Two swinging arms on a gripper lift empty wooden pallets, each with a pair of steel hooks. Design the piece that carries one pair. Heights are below the arm's pivot, widths from the arm's middle.

The arm ends in a flat block, 60 mm wide, with two 9 mm holes on the middle at 262 and 286 mm. The hooks stand 95 mm each side on the outer face. They are 20 mm wide and 12 mm thick, with two 9 mm holes at 298 and 320 mm for M8 × 25 screws on 1.6 mm washers. Users must be able to set the hooks 22 mm higher for pallets with thin decks.

A pallet's deck hangs at 352 mm, but comes up to 337 mm while the hooks swing in under it, so stay above that. At worst one hook takes the whole pallet, 250 N, at 71 mm from your plate's middle. Painted, indoor use, 200 a year.

Load hardly matters here: 250 N at 95 mm bends a 92 mm deep plate to less than 2 MPa, and the 71 mm overhang twists it to about 4 MPa. The screws set the thickness. After the washer and the hook, 11.4 mm of an M8 × 25 screw is left, and a 12 mm plate takes all of it in thread, 1.4 diameters, which suits aluminium.

The plate is 210 mm long, so it ends 10 mm outside the centres of each row of hook threads, and 6 mm of metal remain. It runs from 238 to 330 mm below the pivot and clears the deck by 7 mm as the hooks swing in, and by 22 mm once the pallet hangs.

Each hook has three threads at a 22 mm pitch: 276, 298 and 320 mm. Moving the hook up by one thread gives the higher setting with the same two screws.

With two 9 mm holes for the arm and 5 mm corners it is a flat blank, so it is laser cut from 6061-T6 plate, then drilled and tapped.

The model, in CadQuery:

```python
"""Hook holder."""

import cadquery as cq

HOLDER_TOP, HOLDER_HIGH, HOLDER_HALF, HOLDER_T, HOLDER_SCREWS = -238, 92, 105, 12, (-262, -286)
HOOK_AT = 95
HOOK_SCREWS = (-298, -320)

HOOK_HOLES = [(s * HOOK_AT, z) for s in (1, -1) for z in HOOK_SCREWS]

holder = (
    cq.Workplane("XY")
    .moveTo(0, HOLDER_TOP - HOLDER_HIGH / 2)
    .rect(2 * HOLDER_HALF, HOLDER_HIGH)
    .extrude(HOLDER_T)
    .edges("|Z")
    .fillet(5)
    .pushPoints([(0, z) for z in HOLDER_SCREWS])
    .circle(9 / 2)
    .cutBlind(HOLDER_T)
    .pushPoints(HOOK_HOLES + [(s * HOOK_AT, 2 * HOOK_SCREWS[0] - HOOK_SCREWS[1]) for s in (1, -1)])  # a second height, for thin decks
    .circle(8 / 2)
    .cutBlind(HOLDER_T)
)

result = holder
```
